At each end of a jumping boot's tread, something must hold the rubber against the springy arch above it while both bend, through landings and in flight. At that place the arch is 60 mm wide and 9.7 mm thick, and the tread lying on it is 54 mm wide and 3.2 mm thick. Along the arch there is 10 mm of room between the last tread block, which stands 5.6 mm proud of the tread's web, and a 7 mm bead across the tread's end. Two small spurs on the arch's inner face stop movement toward the crown. A parent should be able to take it off without tools. It works outdoors near the ground, and 80,000 are needed a year.

A closed loop that stretches over the end needs no screw and no tool, so it is a single TPU moulding, parted round its middle.

The opening is 60 mm wide, to suit the arch, and 12.4 mm high. Arch and tread together measure about 13 mm there, allowing for their curve, so the loop sits some 0.6 mm tight. That stretches its short sides by at most 5%, which TPU keeps up.

At 9.5 mm wide it fits the 10 mm between block and bead, and these keep it in place. The wall is 2.2 mm, well under the 5.6 mm that the blocks stand proud, so the blocks meet the ground first. The outer edges are rounded by 0.8 mm, and the corners of the opening by 1 mm.

The part in CadQuery (millimetres):

```python
"""Tread clamp."""

import cadquery as cq

CLAMP_W = 9.5
CLAMP_T = 2.2
CLAMP_SPAN = 60
CLAMP_GRIP = 12.4


def make_clamp():  # 0.6 tighter than arch and tread, and stretched on
    opening = (
        cq.Workplane("XY")
        .box(CLAMP_GRIP, CLAMP_SPAN, 2 * CLAMP_W)
        .edges("|Z")
        .fillet(1)
    )
    return (
        cq.Workplane("XY")
        .box(CLAMP_GRIP + 2 * CLAMP_T, CLAMP_SPAN + 2 * CLAMP_T, CLAMP_W)
        .edges("|Z")
        .fillet(1 + CLAMP_T)
        .faces("|Z")
        .edges()
        .fillet(0.8)
        .cut(opening)
    )


result = make_clamp()
```
